- Carries one side of an instrument's heavy lid, stops it at 100° and, on the right, anchors its counterbalance spring. Two identical ones are used, left and right.
- Datum: hinge axis; y to the rear, z up.
- Pin: 7.95 mm. Friction washers, 14 mm across, press on both sides of this part.
- Mounting plate: top at z = -40, with 3.4 mm holes at y = ±6 for M3 screws from below.
- Deck: fitted first; opening 6 x 21 mm round this part, top at z = -21.
- Lid frame: with the lid shut, its steel floor has its upper face at z = -12 and runs forward from y = -12.5. This face must meet the stop.
- Spring: 2.6 mm wire; its end lies parallel to the axis at y = -5.1, z = 17.3 and pushes with 88 N.
- Load: 50 N on the open lid, 261 mm from the axis, shared by two brackets.
- Ethanol wipes.
- 4,000 a year.

Pivot, stop and spring anchor all lie in one plane, so a flat plate can do all three jobs. It is laser cut from 5 mm stainless 304, which passes the deck's 6 mm opening with 0.5 mm on each side and resists wiping, then tumbled. Being flat, it fits either side.

The eye is 20 mm across with an 8 mm bore, so the 14 mm washers bear fully on it. A laser holds only about 0.1 mm in this plate, too coarse for the pin's 0.05 mm of play, so the bore is cut undersize and reamed to 8 mm. Above the eye a horn reaches out 18 mm and ends in a 4 mm radius. At 100 degrees the lid's floor lands on that round end. A 3 mm hole in the horn takes the spring's wire.

A push on the open lid gives 25 N x 261 mm = 6.5 N m at each hinge, and about 7.5 N m at the foot, 40 mm lower. The section there, weakened by two threaded holes, has about 280 mm³, so the stress is 27 MPa.

Those M3 threads run 9 mm up into the lower edge. They leave 1 mm of steel on each side and need no bent flange, which would not pass the deck's narrow opening.

CAD program (FreeCAD, mm):

```python
"""Hinge bracket, drawn flat with the origin on the hinge axis: x is the brief's y (to the rear), y is its z (up), and z runs along the axis."""

import math
import FreeCAD as App
import Part
from FreeCAD import Vector

Y = Vector(0, 1, 0)
HEAVY = 3
M3 = 3
EDGE_TAP = 9
DECK = 175
TOP_FACE = 156
HINGE = (177, 196)
LID_SWING = 100
UNDERSIDE = DECK + 1
BRACKET_T = 5
BRACKET_W = 20
BRACKET_SCREWS = (-6, 6)
HINGE_BORE = 8
HORN, HORN_R = 18, 4
FRAME = UNDERSIDE + 5
COIL_WIRE = 2.6


def polar(radius, degrees, about=Vector(0, 0, 0)):
    return about + Vector(radius * math.cos(math.radians(degrees)), radius * math.sin(math.radians(degrees)), 0)


HORN_ANGLE = 180 + math.degrees(math.asin((HINGE[1] - FRAME - HEAVY - HORN_R) / HORN)) - LID_SWING

foot, tip = TOP_FACE - HINGE[1], polar(HORN, HORN_ANGLE)
r = BRACKET_W / 2
spread = math.degrees(math.acos((r - HORN_R) / HORN))
right, left = HORN_ANGLE - spread, HORN_ANGLE + spread

# the horn stops the lid and seats the spring
horn_right, horn_left = polar(HORN_R, right, tip), polar(HORN_R, left, tip)
outline = Part.Wire([
    Part.LineSegment(Vector(-r, foot, 0), Vector(r, foot, 0)).toShape(),
    Part.LineSegment(Vector(r, foot, 0), Vector(r, 0, 0)).toShape(),
    Part.Arc(Vector(r, 0, 0), polar(r, right / 2), polar(r, right)).toShape(),
    Part.LineSegment(polar(r, right), horn_right).toShape(),
    Part.Arc(horn_right, polar(HORN_R, HORN_ANGLE, tip), horn_left).toShape(),
    Part.LineSegment(horn_left, polar(r, left)).toShape(),
    Part.Arc(polar(r, left), polar(r, (left + 180) / 2), Vector(-r, 0, 0)).toShape(),
    Part.LineSegment(Vector(-r, 0, 0), Vector(-r, foot, 0)).toShape(),
])
bracket = Part.Face(outline).extrude(Vector(0, 0, BRACKET_T))

holes = [
    Part.makeCylinder(HINGE_BORE / 2, BRACKET_T + 2, Vector(0, 0, -1)),
    Part.makeCylinder(COIL_WIRE / 2 + 0.2, BRACKET_T + 2, tip - Vector(0, 0, 1)),
]
for x in BRACKET_SCREWS:
    holes.append(Part.makeCylinder(M3 / 2, EDGE_TAP, Vector(x, foot, BRACKET_T / 2), Y))

result = bracket.cut(holes)
Part.show(result)
```
